A thin servo hangs in a wing frame by this cover, which also closes its gear train. Sizes in mm from the middle of the mounting face, z up, x toward the motor.

- Frame: opening 23.8 x 8.3; M1.4 screws at (±13.5, ±2.5), or M2 screws at (±13.5, 0).
- Ball bearing 4 x 7 x 2 at x -5.9, z 4.8 to 6.8, carrying 160 N at stall. A 3.9 spline rises through it.
- Output wheel: 6.92 across, top z 4.70.
- Gear pins: 1.0 diameter at x -1.4, up to z 6.5, loaded with about 120 N; 0.8 diameter at x 2.9, up to z 3.5. Their gears end at z 4.75 and 2.15 and need 0.05 of end play. Wheels on them are up to 6.8 across, below z 2.05.
- Case below: M1 x 3 screws at (±10.9, ±3.15), heads 1.6, threads 2.5 deep. A register on its deck enters the cover: 7.04 wide and 0.5 high, half round about x -5.9 and straight on to x -3.9. Two stop posts within the same outline rise to z 1.8.
- The horn sweeps above z 7.6.
- Yearly need: 5,000.

The bearing, both pin ends and the mounting holes need true positions in a body only 8 mm wide, so the cover is milled from 6061-T6 and anodised.

Ears 1 mm thick span 30 mm and let the M1 screws enter the case by 2 mm. The tower above is scooped at its corners to a radius of 1.25 round each screw, which clears the heads by 0.45. The middle hole of each ear is 2.2, the close clearance for M2: at 2.0 the screw would have only about 0.02, and no room for error in the 27 spacing. 0.65 remains to the holes beside it, and 0.4 to the end of the ear.

Inside, a chamber 7.1 wide leaves 0.45 walls and 0.09 beside the output wheel. Its ceilings at z 2.2 and 4.8 set the end play. The bearing presses into a 6.99 seat from below, against a roof with a 4.2 hole for the spline.

The pin sockets are 0.01 over size, so the cover slides on. The larger pin bears on about 1.5 mm of length: 120 / 1.5 = 80 MPa. A third pocket, over the motor, takes out weight down to a 0.8 roof.

The part in CadQuery (millimetres):

```python
"""Top cover. Origin: the middle of the underside."""

import math
import cadquery as cq

WIDTH = 8
HEIGHT = 23.26
SEAM_BREAK, LEAD_IN = 0.08, 0.1
OUTPUT_X = -5.9
MOTOR_L, MOTOR_LIP = 15, 1
TOP_H = HEIGHT - MOTOR_L - MOTOR_LIP
SCREW_X, SCREW_Y = 10.9, 3.15
SCREW_CLEAR = 1.1
SCREW_PLACES = [(sx * SCREW_X, sy * SCREW_Y) for sx in (-1, 1) for sy in (-1, 1)]
EAR_SPAN, EAR_T, EAR_R = 30, 1, 0.9
EAR_ROWS, EAR_HOLE_D, EAR_SIDE_D, EAR_SIDE_Y, EAR_CHAMFER = 27, 2.2, 1.5, 2.5, 0.12  # close clearance for M2 and M1.4
TOWER_L, TOWER_R, TOWER_CHAMFER, SCOOP_R = 22.5, 0.33, 0.3, 1.25
SPLINE_HOLE_D = 4.2
CENTRES, LAST_CENTRES = 4.3, 4.5
PIN_B_X = OUTPUT_X + LAST_CENTRES
PIN_A_X = PIN_B_X + CENTRES
THIN_FACE, FOURTH_FACE, OUTPUT_FACE, GAP, END_PLAY, CAN_GAP = 0.45, 1.25, 2.55, 0.1, 0.05, 0.15
MESH_1 = CAN_GAP - MOTOR_LIP
MESH_2 = MESH_1 + THIN_FACE + GAP
MESH_3 = MESH_2 + THIN_FACE + GAP
MESH_4 = MESH_3 + THIN_FACE + GAP
MESH_5 = MESH_4 + FOURTH_FACE + GAP
CEILING_A = MESH_5 + END_PLAY
CEILING_B = MESH_5 + OUTPUT_FACE + GAP
PIN_A_D, PIN_A_L, PIN_B_D, PIN_B_L, PIN_DEEP = 0.8, 6, 1, 9, 2.5
PRESS = 0.01
SLIP = 0.01
UPPER_BEARING = (4, 7, 2)
UPPER_SEAT_D = UPPER_BEARING[1] - PRESS
JOURNAL_TOP = CEILING_B + UPPER_BEARING[2]
CHAMBER_W, CHAMBER_END, CORNER_R = 7.1, 9.2, 1.6
LAST_PINION_ROOM, LIGHTENING_FROM, ROOF = 2.2, 1.2, 0.8
RELIEF_D = 6
COVER_PIN_SEATS = [  # x, diameter, mouth, floor
    (PIN_A_X, PIN_A_D + SLIP, CEILING_A, PIN_A_L - PIN_DEEP + GAP),
    (PIN_B_X, PIN_B_D + SLIP, CEILING_B, PIN_B_L - PIN_DEEP + GAP),
]
DRILL_POINT = 118


def span(x0, x1, width, radius, height):
    """A rounded block from x0 to x1, centred in y."""
    return (
        cq.Workplane("XY")
        .center((x0 + x1) / 2, 0)
        .rect(x1 - x0, width)
        .extrude(height)
        .edges("|Z")
        .fillet(radius)
    )


def round_nosed(x, end, width, radius, height):
    """A half round about x, running on straight to end, where its corners are rounded."""
    return (
        cq.Workplane("XY")
        .moveTo(x, width / 2)
        .threePointArc((x - width / 2, 0), (x, -width / 2))
        .lineTo(end, -width / 2)
        .lineTo(end, width / 2)
        .close()
        .extrude(height)
        .edges("|Z and >X")
        .fillet(radius)
    )


def point_length(diameter):
    return diameter / 2 / math.tan(math.radians(DRILL_POINT / 2))


def pin_seat(x, diameter, mouth, floor):
    """A blind hole up from the mouth, with a lead-in and the drill's point."""
    r = diameter / 2
    return (
        cq.Workplane("XZ", origin=(x, 0, 0))
        .polyline([
            (0, mouth),
            (r + LEAD_IN, mouth),
            (r, mouth + LEAD_IN),
            (r, floor),
            (0, floor + point_length(diameter)),
        ])
        .close()
        .revolve(360, (0, 0), (0, 1))
    )


def tower():
    """The top cover above its ears, with a scoop round each screw."""
    scoops = (
        cq.Workplane("XY")
        .pushPoints([(x + math.copysign(SCOOP_R, x), y + math.copysign(SCOOP_R, y)) for x, y in SCREW_PLACES])
        .rect(4 * SCOOP_R, 4 * SCOOP_R)
        .extrude(TOP_H)
        .edges("|Z")
        .fillet(SCOOP_R)
    )
    return (
        cq.Workplane("XY")
        .rect(TOWER_L, WIDTH)
        .extrude(TOP_H)
        .cut(scoops)
        .edges("|Z")
        .filter(lambda e: abs(e.Center().x) > TOWER_L / 2 - 1e-6 or abs(e.Center().y) > WIDTH / 2 - 1e-6)
        .fillet(TOWER_R)
    )


cover = (
    span(-EAR_SPAN / 2, EAR_SPAN / 2, WIDTH, EAR_R, EAR_T)
    .union(tower())
    .faces(">Z")
    .edges()
    .chamfer(TOWER_CHAMFER)
    .faces("<Z")
    .edges()
    .chamfer(SEAM_BREAK)
)

# ear and screw holes, from the top of the ears
ear_top = cq.Workplane("XY", origin=(0, 0, EAR_T))
cover = (
    cover.copyWorkplane(ear_top)
    .pushPoints([(sx * EAR_ROWS / 2, 0) for sx in (-1, 1)])
    .cskHole(EAR_HOLE_D, EAR_HOLE_D + 2 * EAR_CHAMFER, 90)
)
cover = (
    cover.copyWorkplane(ear_top)
    .pushPoints([(sx * EAR_ROWS / 2, sy * EAR_SIDE_Y) for sx in (-1, 1) for sy in (-1, 1)])
    .cskHole(EAR_SIDE_D, EAR_SIDE_D + 2 * EAR_CHAMFER, 90)
)
cover = cover.copyWorkplane(ear_top).pushPoints(SCREW_PLACES).hole(SCREW_CLEAR)

# the pockets: all gears, the last mesh, and the room over the motor
cover = (
    cover.cut(round_nosed(OUTPUT_X, CHAMBER_END, CHAMBER_W, CORNER_R, CEILING_A))
    .cut(round_nosed(OUTPUT_X, PIN_B_X + LAST_PINION_ROOM, CHAMBER_W, CORNER_R, CEILING_B))
    .cut(span(PIN_A_X + LIGHTENING_FROM, CHAMBER_END, CHAMBER_W, CORNER_R, TOP_H - ROOF))
)
chamber_mouth = cq.selectors.BoxSelector(
    (-CHAMBER_END - 0.1, -CHAMBER_W / 2 - 0.1, -0.1),
    (CHAMBER_END + 0.1, CHAMBER_W / 2 + 0.1, 0.1),
)
cover = cover.faces("<Z").edges(chamber_mouth).chamfer(LEAD_IN)

# the upper bearing's seat, its relief and the hole for the spline
for d, top in [(UPPER_SEAT_D, JOURNAL_TOP), (RELIEF_D, JOURNAL_TOP + GAP), (SPLINE_HOLE_D, TOP_H)]:
    cover = cover.cut(cq.Workplane("XY", origin=(OUTPUT_X, 0, 0)).circle(d / 2).extrude(top))

for x, d, mouth, floor in COVER_PIN_SEATS:
    cover = cover.cut(pin_seat(x, d, mouth, floor))

result = cover
```
